Four equal posts hold an instrument stand ahead of the front cap of an underwater glider.

- The stand's near face lies 160 mm from the cap's face.
- The posts stand on a 56 mm radius, at 45° to the vertical.
- At the cap each post goes onto an M5 stud that sticks out 11.5 mm. At the stand an M5 screw reaches 10 mm into it. Stud and screw are stainless steel.
- Loaded with instruments and bumped in handling, the stand pushes sideways with 150 N, shared by the four.
- The posts stand in sea water, screwed to a hard-anodised aluminium cap that has a zinc anode.
- They are tightened and removed with ordinary hand tools.
- 80 a year.

Each post takes about 38 N sideways. Held at both ends over 160 mm, it bends with 38 × 80 = 3 N m.

Hexagon bar, 11.11 mm across flats, has a modulus of about 138 mm³ where it is tapped. That gives 22 MPa, a small part of what 6061-T6 bears. The flats also take a 7/16 inch spanner, which a round bar would need milled on. Aluminium matches the cap, so the two form no couple, and the hard-anodised surface resists the sea. The stainless stud and screw do form a couple with the post, which could corrode its threads and seize them, so both go in with isolating paste.

The bar is sawn, faced to 160 mm and tapped M5 at both ends, 14 mm deep. That takes the 11.5 mm stud and the 10 mm of screw with room to spare. Both ends are the same, so a post cannot go in the wrong way round.

CAD program (OpenSCAD, mm):

```openscad
// Stand post.

$fn = 96;
eps = 0.01;

DRILL_POINT = 0.3;

HULL_FORE = 450;
FRONT_CAP = 130;
FRONT_FACE_Y = HULL_FORE - FRONT_CAP;
STAND_Y = 160;
POST_AF = 11.112;

length = FRONT_FACE_Y - STAND_Y;
tap = 5;
pitch = 0.8;
thread = 14;

// What drill and tap take away.
module tapped(size, pitch, thread) {
    d = size - pitch;
    r = d / 2;
    depth = thread + 3 * pitch;
    tip = depth + DRILL_POINT * d;
    rotate_extrude()
        polygon([
            [0, -eps], [size / 2, -eps], [size / 2, thread],
            [r, thread], [r, depth], [0, tip]
        ]);
}

module end_taps(length, size, pitch, thread) {
    tapped(size, pitch, thread);
    translate([0, 0, length])
        mirror([0, 0, 1])
            tapped(size, pitch, thread);
}

difference() {
    cylinder(h = length, r = POST_AF / 2 / cos(30), $fn = 6);
    end_taps(length, tap, pitch, thread);
}
```
